The forearm of a robot is rolled by a hollow shaft, and this wheel brings the motor's torque to it from a pinion of 36 teeth, module 1.5, whose axis lies 82.5 mm away. The shaft offers a seat of 57.07 mm, 15 mm long, against a shoulder; in front of the wheel, six M5 screws on a 73 mm circle must still be turned with a 4 mm hexagon driver from behind once the wheel is on. It carries up to 15 N m at 2,300 rpm in grease, and the year's quantity is 300.

From the centre distance I get 2 × 82.5 / 1.5 - 36 = 74 teeth. The force on them is only 15 / 0.0555 = 270 N, so a 15 mm face is ample and matches the seat. The material is 16MnCr5, hobbed, then case-hardened, with the bore ground last.

I press the wheel on and need no key. The 57 mm bore is 0.07 mm under the shaft, and even 5 MPa of contact pressure would hold 0.12 × 5 × π × 57² × 15 / 2 = 46 N m, three times the load.

Six 7 mm holes on the 73 mm circle let the driver through to the screws in front. They leave 4.5 mm of steel to the bore. The wheel is otherwise a plain disc with two flat sides, quick to turn from hollow bar.

The part in build123d (millimetres):

```python
"""Wheel 4."""

import math
from typing import NamedTuple
from build123d import *

LEAD_IN = 0.8
KEYS = {14: (5, 2), 24: (8, 3), 32: (10, 3)}  # DIN 6885 by shaft: width, height over the shaft


def polar(radius, angle):
    return radius * math.cos(math.radians(angle)), radius * math.sin(math.radians(angle))


def circle(count, diameter, start=0):
    """The spots of a bolt circle."""
    return [polar(diameter / 2, start + 360 * k / count) for k in range(count)]


def stepped(*run):
    """The corners (diameter, z) of a stepped shaft or bore, from z, diameter, z, diameter, ..., z."""
    return [(run[k], z) for k in range(1, len(run), 2) for z in (run[k - 1], run[k + 1])]


class Round(NamedTuple):
    """A body of revolution about z: the corners of its outside and of its bore. Square outer edges are chamfered."""

    outside: list
    inside: list = ()
    edge: float = 0.5

    def contours(self):
        inside = list(self.inside) or [(0, self.outside[0][1]), (0, self.outside[-1][1])]
        return self.broken([inside[0], *self.outside, inside[-1]], 1), self.broken([self.outside[0], *inside, self.outside[-1]], -1)

    def broken(self, path, side):
        corners = []
        for (d0, z0), (d, z), (d1, z1) in zip(path, path[1:], path[2:]):
            before, after = Vector((d - d0) / 2, z - z0), Vector((d1 - d) / 2, z1 - z)
            if d and self.edge and abs(before.dot(after)) < 1e-6 and side * before.cross(after).Z > 0:
                size = min(self.edge, 0.4 * before.length, 0.4 * after.length)
                corners += [(d + 2 * v.X, z + v.Y) for v in (before.normalized() * -size, after.normalized() * size)]
            else:
                corners.append((d, z))
        return corners

    def section(self):
        outside, inside = self.contours()
        with BuildSketch(Plane.XZ) as half:
            Polygon(*[(d / 2, z) for d, z in dict.fromkeys(outside + inside[::-1])], align=None)
        return half.sketch


class Holes(NamedTuple):
    """Like holes in one face. The z of place points out of the face; kind is drill, tap, ream, bore or pocket."""

    place: Location
    spots: list
    d: float
    depth: float
    kind: str = "drill"
    through: bool = False
    sink: tuple = ()  # counterbore: diameter, depth
    pitch: float = 0
    drilled: float = 0  # depth of the hole drilled for a tap or a reamer

    @property
    def core(self):
        return round(self.d - (0.2 if self.kind == "ream" else self.pitch) + 1e-3, 1)

    def seats(self):
        """Where the heads of the screws bear."""
        return [self.place * Pos(x, y, -self.sink[1] if self.sink else 0) for x, y in self.spots]

    def cutter(self):
        floor = -self.depth - 0.5 * self.through
        corners = stepped(-self.drilled, self.core, floor) if self.drilled > self.depth else []
        if self.sink:
            corners += stepped(floor, self.d, -self.sink[1], self.sink[0], 0.5)
        elif self.kind == "bore":
            corners += [(self.d, floor), (self.d, -LEAD_IN), (self.d + 2 * LEAD_IN + 1, 0.5)]
        else:
            corners += stepped(floor, self.d, 0.5)
        with BuildPart() as tool:
            revolve(Round(corners, edge=0).section(), Axis.Z)
        return tool.part


def z_at(z):
    return Pos(0, 0, z)


class Gear(NamedTuple):
    """Spur teeth."""

    module: float
    teeth: int  # hardened as hobbed, not ground
    z0: float
    z1: float
    backlash: float = 0.1

    @property
    def tip(self):
        return self.module * (self.teeth + 2)


WHEEL_4_TEETH = Gear(1.5, 74, 25, 40)


def flipped(spots):
    """The same spots, seen from the other side."""
    return [(x, -y) for x, y in spots]


INPUT_4_SPOTS = circle(6, 73)
WHEEL_4_BORE = 57
WHEEL_4 = Round(stepped(WHEEL_4_TEETH.z0, WHEEL_4_TEETH.tip, WHEEL_4_TEETH.z1), stepped(WHEEL_4_TEETH.z0, WHEEL_4_BORE, WHEEL_4_TEETH.z1))
WHEEL_4_WAYS = Holes(z_at(WHEEL_4_TEETH.z1), INPUT_4_SPOTS, 7, WHEEL_4_TEETH.z1 - WHEEL_4_TEETH.z0, through=True)  # for the driver of the shaft's screws


def drill(*groups):
    for holes in groups:
        cutter = holes.cutter()
        with Locations([holes.place * Pos(x, y) for x, y in holes.spots]):
            add(cutter, mode=Mode.SUBTRACT)


def keyway(shaft, z0, z1, mode=Mode.SUBTRACT):
    """A hub's keyway toward +x; added to a shaft, the key that it is sold with."""
    width, height = KEYS[shaft]
    with Locations((0, 0, z0)):
        if mode == Mode.ADD:
            Box(shaft / 2 + height, width - 0.02, z1 - z0, align=(Align.MIN, Align.CENTER, Align.MIN))
        else:
            Box(shaft / 2 + height + 0.3, width, z1 - z0, align=(Align.MIN, Align.CENTER, Align.MIN), mode=mode)


def cut_teeth(gear):
    """Cuts involute teeth of 20 degrees into the blank, with a tooth on +x."""
    pitch_r, pressure = gear.module * gear.teeth / 2, math.radians(20)
    base_r, root_r, out_r = pitch_r * math.cos(pressure), pitch_r - 1.25 * gear.module, gear.tip / 2 + 0.2
    involute = lambda r: math.tan(a := math.acos(min(base_r / r, 1))) - a
    half_gap = lambda r: math.degrees((math.pi * gear.module + 2 * gear.backlash) / (4 * pitch_r) - involute(pitch_r) + involute(r))
    start = max(base_r, root_r)
    radii = [start + (out_r - start) * f for f in (0, 0.15, 0.4, 0.7, 1)]
    flank = [polar(r, half_gap(r)) for r in radii]
    root = [polar(root_r, half_gap(start))] if root_r < start else []
    with BuildSketch(Plane.XY.offset(gear.z0 - 0.01), mode=Mode.PRIVATE) as gaps:
        with BuildSketch(mode=Mode.PRIVATE) as gap:
            with BuildLine():
                Spline(*flank)
                Spline(*flipped(flank))
                Polyline(flank[0], *root, *flipped(root), flipped(flank)[0])
                Line(flank[-1], flipped(flank)[-1])
            make_face()
        with PolarLocations(0, gear.teeth, 180 / gear.teeth):
            add(gap.sketch)
    extrude(gaps.sketch, gear.z1 - gear.z0 + 0.02, dir=(0, 0, 1), mode=Mode.SUBTRACT)


def make_gear(blank, teeth, shaft=0, *holes):
    with BuildPart() as gear:
        revolve(blank.section(), Axis.Z)
        drill(*holes)
        if shaft:
            keyway(shaft, blank.outside[0][1], blank.outside[-1][1])
        cut_teeth(teeth)
    return gear.part


result = make_gear(WHEEL_4, WHEEL_4_TEETH, 0, WHEEL_4_WAYS)
```
